Foot plate for a pump pedal on a workshop lift, 3,000 a year.

The pedal's arm is a steel tube, 20 mm in diameter. The plate is welded on top of the tube's last 28 mm and reaches on past its end.

What it has to do:
- Give a work boot at least 75 mm of width and 90 mm of length.
- Grip a wet or oily sole that pushes across the tube as well as down.
- Carry 800 N, a person standing on it, even at the outer edge, without bending for good.
- Hold its underside 5 mm clear of the tube, so that a welding torch reaches the joint from both sides.
- Survive kicks and being dropped on concrete.

I make the plate, its grip and its stiffening in one drop forging of S235, which welds easily and dents rather than breaks. At the volume asked for, one pair of dies replaces the cutting and welding of eight separate ribs.

The plate is 100 x 84 mm and 4 mm thick. Five ribs stand 2.5 mm high on top, for the sole to grip. Underneath, two stiffeners 5 mm deep run outward, and a 96 mm keel of the same depth sits on the tube, takes the weld and runs on to the stiffeners' outer end.

A keel that ends with the tube, 28 mm long, would be too short. With 800 N on the outer edge, 70 mm beyond such a keel, the bending is 56 Nm. Plate, ribs and stiffeners together have a section modulus of about 410 mm³, which gives some 140 MPa against a yield of 235 MPa. But the stiffeners don't meet the keel, and the short keel would hold only the middle 12 mm of the plate. That strip with its rib has about 53 mm³ and yields at 12 Nm. The other 44 Nm would have to twist the plain 4 mm plate beside the keel, 22 Nm over some 30 mm on each side: 3 x 22,000 / (30 x 4²) = 138 MPa of shear, where S235 yields at 136 MPa, and the keel's corners would see more.

So with a 28 mm keel the plate would bend for good under 800 N, and the keel is 96 mm long instead. With 40 mm of plate and three ribs over it, it has about 285 mm³ and takes the 58 Nm at the tube's end with some 200 MPa, below the yield of 235 MPa.

The dies part at the plate's underside. Everything tapers away from there: 7° on the plate's edge, 30° on the grip ribs, 10° on keel and stiffeners, so the forging lifts out. The two corners toward the pump are cut off by 22 mm.

The model, in CadQuery:

```python
"""Tread. Along x from its edge toward the pump, 28 mm before the tube's end; z = 0 is the plate's underside.

Ribs on top; two stiffeners under it, and a keel that is welded to the tube."""

import cadquery as cq

TREAD_W, TREAD_L, TREAD_T, TREAD_RIBS = 84, 100, 4, 5
TREAD_KEEL = 5  # under the tread

outline = (
    cq.Sketch()
    .polygon(
        [
            (0, -TREAD_W / 2 + 22),
            (22, -TREAD_W / 2),
            (TREAD_L, -TREAD_W / 2),
            (TREAD_L, TREAD_W / 2),
            (22, TREAD_W / 2),
            (0, TREAD_W / 2 - 22),
            (0, -TREAD_W / 2 + 22),
        ]
    )
    .vertices()
    .fillet(4)
    .reset()
)

ribs = (
    cq.Workplane("XY", origin=(TREAD_L / 2 + 6, 0, TREAD_T))
    .rarray(1, TREAD_W / (TREAD_RIBS + 1), 1, TREAD_RIBS)
    .slot2D(TREAD_L - 20, 8)
    .extrude(2.5, taper=30)
)

stiffeners = (
    cq.Workplane("XY", origin=(TREAD_L / 2 + 7, 0, 0))
    .rarray(1, 4 * TREAD_W / (TREAD_RIBS + 1), 1, 2)
    .slot2D(TREAD_L - 18, 8)
    .extrude(-TREAD_KEEL, taper=10)
)

# It runs on past the tube to the stiffeners' outer end, and carries the plate there
keel = (
    cq.Workplane("XY", origin=(TREAD_L / 2, 0, 0))
    .slot2D(TREAD_L - 4, 12)
    .extrude(-TREAD_KEEL, taper=10)
)

tread = (
    cq.Workplane("XY")
    .placeSketch(outline)
    .extrude(TREAD_T, taper=7)
    .union(ribs)
    .union(stiffeners)
    .union(keel)
)

result = tread
```
